When a pool cleaner's pump stops, the dirt must not fall back out of its basket. A flap over the inlet has to prevent that, lifting by itself in the flow and dropping shut without it.

The inlet is a level opening of 22 x 160 mm in the basket's raised floor; water comes up through it. Taking the middle one of three fixing screws as origin, the opening runs from 9.5 to 31.5 mm forward and 80 mm to each side. The screws are 2.9 mm thick, at 0 and ±60 mm sideways. A steel strip clamps the flap along them, to 5 mm forward of their line. The whole pump makes at most 0.02 bar, so the flap may use only a small part of it.

Leaves, grit and chlorine pass all day. 60,000 a year.

The flap bends instead of turning on a hinge, so there is no joint for grit to jam. Silicone stays soft in chlorinated water and is a little denser than it, so the flap also sinks shut.

The sheet is 41.5 x 168 mm. It covers the opening with 4 mm to spare at the front edge and at each end, enough to close on the rim without catching.

Thickness decides how easily it lifts. At 1.5 mm, with 30.5 mm free beyond the strip and a modulus near 2.5 MPa, about 100 Pa over the opening raises the front edge by some 10 mm. That is a twentieth of what the pump can make.

A flat sheet needs no mould: outline, 3 mm corners and the three 3.3 mm screw holes are cut in one stroke of a steel-rule die.

The model, in FreeCAD:

```python
"""Inlet flap."""

import FreeCAD as App
import Part
from FreeCAD import Vector

SMALL = (2.3, 3.3, 6.4)
INLET_X = -70
INLET_L = 22
INLET_W = 160
FLAP_SCREWS = (-60, 0, 60)
FLAP_X = -90.5
FLAP_T = 1.5
x0 = -6
x1 = INLET_X + INLET_L / 2 + 4 - FLAP_X
t = FLAP_T

width = INLET_W + 8
plate = Part.makeBox(x1 - x0, width, t, Vector(x0, -width / 2, 0))
corners = [e for e in plate.Edges if e.BoundBox.ZLength > t / 2]
plate = plate.makeFillet(3, corners)

holes = [Part.makeCylinder(SMALL[1] / 2, t + 2, Vector(0, y, -1)) for y in FLAP_SCREWS]
result = plate.cut(holes)
Part.show(result)
```
